We lift the machine by two swivel hoist rings, one on each main post of its frame. Design the piece that gives a ring its anchorage in the post; we need 24 a year.

- Post: steel hollow section with an 8 mm wall. The face concerned is 100 mm wide with corners of radius 12, and has a round opening of 32 mm on its centre line. The inside of the post can't be reached.
- Ring: M16 screw, 18 mm long under a round seat of 56 mm. Its eye stands 19 mm off that seat.
- Load: the machine weighs about 1,500 kg. As two slings never share evenly, design each anchorage for the ring's full rating of 1,100 kg, or 10.8 kN, pulling upward along the post's face.

The machine stands indoors and its frame is painted.

The post's 8 mm wall would hold an M16 screw over only half its diameter, so the thread needs a thicker piece that can be fitted from outside. I turn it from S235, which welds to the post and is coated with it.

A spigot of 31.6 mm enters the 32 mm opening, with a chamfered tip to lead it in. If it bears on the wall, the pressure is 10,800 / (31.6 × 8) = 43 MPa. The spigot is 18 mm long and the collar 5 mm thick, so the M16 thread runs through 23 mm and takes the ring's whole screw.

The collar is 62 mm across. It supports the ring's 56 mm seat and still lies on the flat of the face, which is 100 − 2 × 12 = 76 mm wide, leaving 7 mm each side for the weld. The pull acts 24 mm off the wall and tilts the boss with 10.8 × 24 = 260 N m; the wide collar gives its weld a lever against this.

CAD program (OpenSCAD, mm):

```openscad
// Hoist boss.

$fn = 96;

EDGE = 0.5;
HOIST_BOSS = 32;
HOIST_COLLAR = 5;
eps = 0.01;

// A closed profile of [diameter, z] revolved about the z axis.
module turned(profile) {
    rotate_extrude()
        polygon([for (p = profile) [p[0] / 2, p[1]]]);
}

module chamfered_disc(d, z0, z1, edge = EDGE) {
    turned([
        [0, z0], [d - 2 * edge, z0], [d, z0 + edge],
        [d, z1 - edge], [d - 2 * edge, z1], [0, z1]
    ]);
}

module hole(d, z0, z1) {
    translate([0, 0, z0 - eps])
        cylinder(d = d, h = z1 - z0 + 2 * eps);
}

difference() {
    union() {
        chamfered_disc(62, 0, HOIST_COLLAR);
        // The boss runs eps into the collar.
        turned([
            [0, -18], [HOIST_BOSS - 2.4, -18], [HOIST_BOSS - 0.4, -17],
            [HOIST_BOSS - 0.4, eps], [0, eps]
        ]);
    }
    hole(16, -18, HOIST_COLLAR);
}
```
